- Joins the feet of two frame uprights in a patrol robot, and holds one end of the removable drive unit that hangs below.
- Uprights: 20 mm square steel tubes with 2 mm walls, 40 mm apart between faces. Their lower ends are the datum plane, on which the drive unit's cross bar seats.
- Cross bar: 6 mm thick, with two 7 mm holes, 13 mm to each side of the middle. M6 × 16 screws on 1.6 mm washers come up through it.
- The robot's weight passes straight from bar to tubes. When the robot is lifted, the 12 kg drive unit hangs on four such screws: 30 N each, 90 N with jolts.
- Drive units must interchange between robots, though welded frames hold only ±1 mm.
- Dry indoor use; 80 a year.

The part has to bridge 40 mm, give two screws a thread, and leave the seat flat.

1. It is a plain block, 40 × 20 × 6 mm, laser-cut from S235 so that it welds to the steel tubes. It is as wide as they are and lies flush with their ends, so the cross bar seats on tubes and foot together.
2. The load of 90 N a screw is small. The thread sets the thickness: 6 mm gives M6 one diameter, or six turns. The 16 mm screw passes 1.6 mm of washer and 6 mm of bar, fills the thread and stands out by 2.4 mm.
3. The two holes are drilled and tapped from below after welding, through the jig that also drills the cross bars. Holes cut beforehand would move with the weld, and drive units wouldn't interchange.

CAD program (FreeCAD, mm):

```python
"""Frame foot. Lies between the feet of two uprights, and takes two of the drive unit's four screws."""

import FreeCAD as App
import Part
from FreeCAD import Vector

TUBE = 20
RAIL_Y = 30
HEAVY = 6  # thickness of the foot, and of the drive unit's cross bar
TIE_L = 2 * RAIL_Y - TUBE
CASSETTE_SCREW_Y = 13


def holes(shape, d, points):
    drills = [Part.makeCylinder(d / 2, HEAVY + 2, Vector(x, y, -1)) for x, y in points]
    return shape.cut(drills)


CASSETTE_SCREWS = [(0, -CASSETTE_SCREW_Y), (0, CASSETTE_SCREW_Y)]
width = TUBE
length = TIE_L
hole = 6
points = CASSETTE_SCREWS

bar = Part.makeBox(width, length, HEAVY, Vector(-width / 2, -length / 2, 0))
bar = holes(bar, hole, points)

result = bar
Part.show(result)
```
